- Upper half of the sealed box in a pool robot; carries two drive motors and a pump motor.
- Datum: the box's centre, z 0 at the joint with the lower half.
- Lower half: flange 94 × 230 mm; a 3 mm gasket on a line of 73 × 219 mm; 4.5 mm holes at x ±42.5, y 0, ±52, ±104.
- Chassis: mounting posts at (±42.5, ±78), which reach up through the lower half and take 3.5 mm screws from above, through this part's flange.
- Motor units: plugs 55.1 mm across under 64 mm square plates, with holes on a 49 mm square and a 55 × 2.5 O-ring. Plates seat at y ±116 on axes at z 38, and at z 79 on the vertical axis.
- Battery deck: rails at x ±31.3 with tops at z 8, to be held down.
- Pump duct: feet at (±22, ±40, 96).
- Seven M12 fittings in the roof.
- Baskets begin at x ±50.
- Pressure 39 kPa, chlorinated water.
- 30,000 a year.

The box must stay flat at its gasket and hold three O-rings under pressure, so it is moulded in PBT with 30% glass, which is stiff and takes up little water.

Walls are 4 mm. Away from the ports and holes, a strip of roof spanning 66 mm sees at most 8 MPa at 39 kPa. The flange is 4.4 mm thick, with ten bosses for screws from below; the face over the gasket is plain, as the groove is in the other half.

Each port has a bore of 55.6 mm and a recess 1.9 mm deep, which squeezes the 2.5 mm O-ring by a quarter. The core forms the inside and two slides form the side ports.

Four ribs run down the walls to z 8 and hold the deck by its rails when the box is closed. Four tall posts carry the duct. The roof has seven plain 12.2 mm holes for the M12 fittings.

The model, in build123d:

```python
"""Motor box. The origin lies 74 under the joint, so heights here are the brief's plus 74."""

import math
from functools import cache
from build123d import *

DRAFT = 0.7
SEAT_DRAFT = 0.6
COVE = 1.2  # radius of inside corners where no other is given
SIDES = (-1, 1)
SMALL, MEDIUM, LARGE = 2.2, 2.9, 3.5
PILOT = {SMALL: 1.7, MEDIUM: 2.3, LARGE: 2.8}
CLEAR = {SMALL: 2.7, MEDIUM: 3.4, LARGE: 4.1}
BOSS = {SMALL: 4.8, MEDIUM: 6.2, LARGE: 7.2}
DRIVE_Z = 112
BOX_X, BOX_Y, BOX_WALL, BOX_FLANGE = 33, 106, 4, 4.4
BOX_COVE = BOX_WALL / 2
BOX_JOINT = 74
BOX_Z1 = 147
BOX_SCREWS = [(s * 42.5, y) for s in SIDES for y in (-104, -52, 0, 52, 104)]
BOX_MOUNTS = [(a * 42.5, b * 78) for a in SIDES for b in SIDES]
PORT_D = 55.6
PORT_SEAT = 6
PORT_SCREWS = 49
MOTOR_Y = 110
SOCKETS = {"left lamp": (-15, -88, 205), "right lamp": (-15, 88, 155), "nose sensor": (-15, -64, 225), "side sensor": (15, 88, 20), "panel": (15, -64, 270), "charge": (15, 64, 180)}
VALVE_AT = (15, -88)
DUCT_SCREWS = [(a * 22, b * 40) for a in SIDES for b in SIDES]
DUCT_Z = 170
RAIL_Z = 82
HOLD_DOWN_X, HOLD_DOWN_T, HOLD_DOWN_PITCH = 29.5, 1.8, 70
LEFT = Plane.XZ.location
RIGHT = Rot(0, 0, 180) * LEFT


def outline(corners, level=0.0, closed=True):
    """A wire through corners (x, y, radius), at that height."""
    points, runs = [Vector(x, y, level) for x, y, _ in corners], []
    for k, (point, (_, _, radius)) in enumerate(zip(points, corners)):
        if not radius:
            runs.append((point, point, point))
            continue
        back, on = (points[k - 1] - point).normalized(), (points[(k + 1) % len(points)] - point).normalized()
        half = math.acos(back.dot(on)) / 2
        reach = radius / math.tan(half)
        runs.append((point + back * reach, point + (back + on).normalized() * (radius / math.sin(half) - radius), point + on * reach))
    edges = []
    for run, after in zip(runs, runs[1:] + runs[:1]):
        if run[0] is not run[2]:
            edges.append(Edge.make_three_point_arc(*run))
        if closed or after is not runs[0]:
            edges.append(Edge.make_line(run[2], after[0]))
    return Wire(edges)


def inset(corners, by):
    """The same outline, smaller all round (larger, if by is negative)."""
    points = [complex(x, y) for x, y, _ in corners]
    hand = math.copysign(1, sum((a.conjugate() * b).imag for a, b in zip(points, points[1:] + points[:1])))
    moved = []
    for k, (point, (_, _, radius)) in enumerate(zip(points, corners)):
        a, b = ((v / abs(v)) for v in (point - points[k - 1], points[(k + 1) % len(points)] - point))
        turn = a.conjugate() * b
        point += 1j * hand * (a + b) * by / (1 + turn.real)
        moved.append((point.real, point.imag, radius and max(radius - by * math.copysign(1, hand * turn.imag), 0.2)))
    return moved


def oblong(x0, x1, y0, y1, radius=0):
    return [(x0, y0, radius), (x1, y0, radius), (x1, y1, radius), (x0, y1, radius)]


def centred(width, length, radius=0):
    return oblong(-width / 2, width / 2, -length / 2, length / 2, radius)


def tan(degrees):
    return math.tan(math.radians(degrees))


def round_tip(solid, root, tip, radius):
    return solid.fillet(radius, solid.edges().group_by(Axis.Z)[-1 if tip > root else 0]) if radius else solid


def cove(part, radius=COVE):
    """Rounds the inside corners in which the last feature meets the part."""
    fillet(part.edges(Select.NEW), radius)


class Pad(BasePartObject):
    """A rib, wall or pocket between two levels. It has its outline at the tip, and widens toward the root by its draft. edge: a radius round the tip."""

    def __init__(self, corners, root, tip, draft=DRAFT, mode=Mode.ADD, edge=0):
        if draft:
            solid = Solid.make_loft([outline(inset(corners, -abs(tip - root) * tan(draft)), root), outline(corners, tip)], ruled=True)
        else:
            solid = Solid.extrude(Face(outline(corners, root)), (0, 0, tip - root))
        super().__init__(round_tip(solid, root, tip, edge), mode=mode)


class Boss(BasePartObject):
    """A round boss or cored hole between two levels, d across at the tip."""

    def __init__(self, d, root, tip, draft=DRAFT, mode=Mode.ADD, edge=0):
        plane, height = Plane((0, 0, root), (1, 0, 0), (0, 0, math.copysign(1, tip - root))), abs(tip - root)
        solid = Solid.make_cone(d / 2 + height * tan(draft), d / 2, height, plane) if draft else Solid.make_cylinder(d / 2, height, plane)
        super().__init__(round_tip(solid, root, tip, edge), mode=mode)


class Bore(Boss):
    """A plain hole between two levels."""

    def __init__(self, d, a, b, mode=Mode.SUBTRACT):
        super().__init__(d, a, b, 0, mode)


class Pilot(Boss):
    """A cored hole for a thread-forming screw; it has its size at 5 from the mouth."""

    def __init__(self, screw, mouth, end, mode=Mode.SUBTRACT):
        super().__init__(PILOT[screw] - 2 * (abs(end - mouth) - 5) * tan(SEAT_DRAFT), mouth, end, SEAT_DRAFT, mode)


class Turned(BasePartObject):
    """A section of points (radius, height) or (radius, height, corner radius), revolved about z."""

    def __init__(self, section, mode=Mode.ADD):
        face = Plane.XZ * Face(outline([(*p, 0)[:3] for p in section]))
        super().__init__(Solid.revolve(face, 360, Axis.Z), mode=mode)


def footed(d, floor, tip, radius=COVE):
    """A round boss, d across at the tip, with a cove where it stands on a flat floor."""
    r, sunk = d / 2 + (tip - floor) * tan(DRAFT), floor - 0.5
    with BuildPart() as boss:
        Turned([(0, sunk), (r + radius + 0.05, sunk), (r + radius + 0.05, floor), (r, floor, radius), (d / 2, tip), (0, tip)])
    return boss.part


BOX = centred(2 * BOX_X, 2 * BOX_Y, 7)
BOX_RIM = centred(2 * 47, 2 * (BOX_Y + 9), 7)
PORT_CORNERS = [(a * PORT_SCREWS / 2, b * PORT_SCREWS / 2) for a in SIDES for b in SIDES]
LEFT_PORT, RIGHT_PORT, PUMP_PORT = LEFT * Pos(0, DRIVE_Z, MOTOR_Y), RIGHT * Pos(0, DRIVE_Z, MOTOR_Y), Pos(0, 0, BOX_Z1)
PORTS = [LEFT_PORT, RIGHT_PORT, PUMP_PORT]
PORT_SQUEEZED = 1.9  # room for an O-ring of 2.5


@cache
def make_box_housing():
    top, ceiling = BOX_JOINT + BOX_FLANGE, BOX_Z1 - BOX_WALL
    taper = lambda z: (z - BOX_JOINT) * tan(DRAFT)
    with BuildPart() as flange:
        Pad(inset(BOX, taper(BOX_Z1) - BOX_WALL), BOX_JOINT, BOX_Z1, edge=4)
        Pad(BOX_RIM, BOX_JOINT, top)
        cove(flange, BOX_COVE)
    with BuildPart() as box:
        Pad(inset(BOX, taper(BOX_Z1) - BOX_WALL), BOX_JOINT, BOX_Z1, edge=4)
        for port, root in zip(PORTS, (-5, -5, -2)):
            with Locations(port):
                Boss(PORT_D + 8.6, root, PORT_SEAT)
                cove(box)
                with Locations(*PORT_CORNERS):
                    Boss(BOSS[LARGE], root, PORT_SEAT)
        add(flange.part)
        with Locations(*BOX_SCREWS):
            add(footed(BOSS[LARGE], top, top + 7, 0.8))
        with Locations(*DUCT_SCREWS):
            add(footed(BOSS[LARGE], BOX_Z1, DUCT_Z))
        Pad(inset(BOX, taper(ceiling)), BOX_JOINT, ceiling, mode=Mode.SUBTRACT, edge=BOX_COVE)
        with PolarLocations(0, 2), GridLocations(0, HOLD_DOWN_PITCH, 1, 2):
            Pad(oblong(HOLD_DOWN_X, BOX_X + 1, -HOLD_DOWN_T / 2, HOLD_DOWN_T / 2), ceiling, RAIL_Z, SEAT_DRAFT)
        with Locations(*PORTS):
            Boss(PORT_D, PORT_SEAT, -5.5, 0.6, Mode.SUBTRACT)
            Bore(PORT_D + 6, PORT_SEAT - PORT_SQUEEZED, PORT_SEAT)
            with Locations(*PORT_CORNERS):
                Pilot(MEDIUM, PORT_SEAT, PORT_SEAT - 7.5)
        with Locations(*BOX_SCREWS):
            Pilot(LARGE, BOX_JOINT, top + 7)
        with Locations(*BOX_MOUNTS):
            Bore(CLEAR[LARGE] + 0.4, BOX_JOINT, top)
        with Locations(*DUCT_SCREWS):
            Pilot(LARGE, DUCT_Z, BOX_Z1 + 2)
        with Locations(*[at[:2] for at in SOCKETS.values()], VALVE_AT):
            Bore(12.2, ceiling, BOX_Z1)
    return box.part


def screw(d, length, head, height, point):
    with BuildPart() as part:
        Turned([(0, height), (0.33 * head, height), (head / 2, 0.58 * height), (head / 2, 0), (d / 2, 0), (d / 2, point - length), (d / 2 - point / 2, -length), (0, -length)])
        with PolarLocations(0, 2, angular_range=180):
            Pad(centred(0.3 * head, 0.12 * head), height, 0.35 * height, 8, Mode.SUBTRACT)
    return part.part


result = make_box_housing()
```
